Hydraulic hoses and cables run level along the outside of a straw box and need rests on its flat, upright steel wall. In the upper run, six lines lie side by side, with the outermost edge 121 mm from the wall. In the lower run, three pairs of hoses up to 19 mm thick lie two high, with their centres 20 to 64 mm from the wall. The same rest should serve both runs, two for each, 100 a year in all. Lines are laid in from above and then tied down. Allow 50 N at the outer end for their weight and a careless pull. The box hangs in a dusty, damp barn and is painted as a whole.

Lines laid in from above ask for an open shelf with a lip. I cut a 30 mm wide strip of 3 mm S235 and fold it twice. A 35 mm foot lies flat on the wall for welding, an arm stands out, and its end turns up 22 mm to keep the lines from rolling off before they are tied.

Between wall and lip there are 128.5 mm, so the upper run's 121 mm fits with a little to spare. The shorter lower run fits too. With 50 N at the lip, the arm bends at the wall with 6.4 Nm. Its section modulus is 45 mm³, which gives 142 MPa. In 2 mm sheet it would be 320 MPa, over the yield of S235.

The part in CadQuery (millimetres):

```python
"""Hose bracket."""

import cadquery as cq

SHEET = 3


def bend_radius(thickness):
    return thickness if thickness <= SHEET else 1.5 * thickness


def edge_at(y, z):
    """Selects the edge across the sheet at this corner of the section."""
    return cq.selectors.NearestToPointSelector((0, y, z))


inner = bend_radius(SHEET)

result = (
    cq.Workplane("YZ")
    .polyline(
        [
            (0, -35),
            (0, 0),
            (-130 + SHEET / 2, 0),
            (-130 + SHEET / 2, 22),
            (-130 - SHEET / 2, 22),
            (-130 - SHEET / 2, -SHEET),
            (-SHEET, -SHEET),
            (-SHEET, -35),
        ]
    )
    .close()
    .extrude(30 / 2, both=True)
    # outside of the bends
    .edges(edge_at(0, 0) + edge_at(-130 - SHEET / 2, -SHEET))
    .fillet(inner + SHEET)
    # inside of the bends
    .edges(edge_at(-SHEET, -SHEET) + edge_at(-130 + SHEET / 2, 0))
    .fillet(inner)
)
```
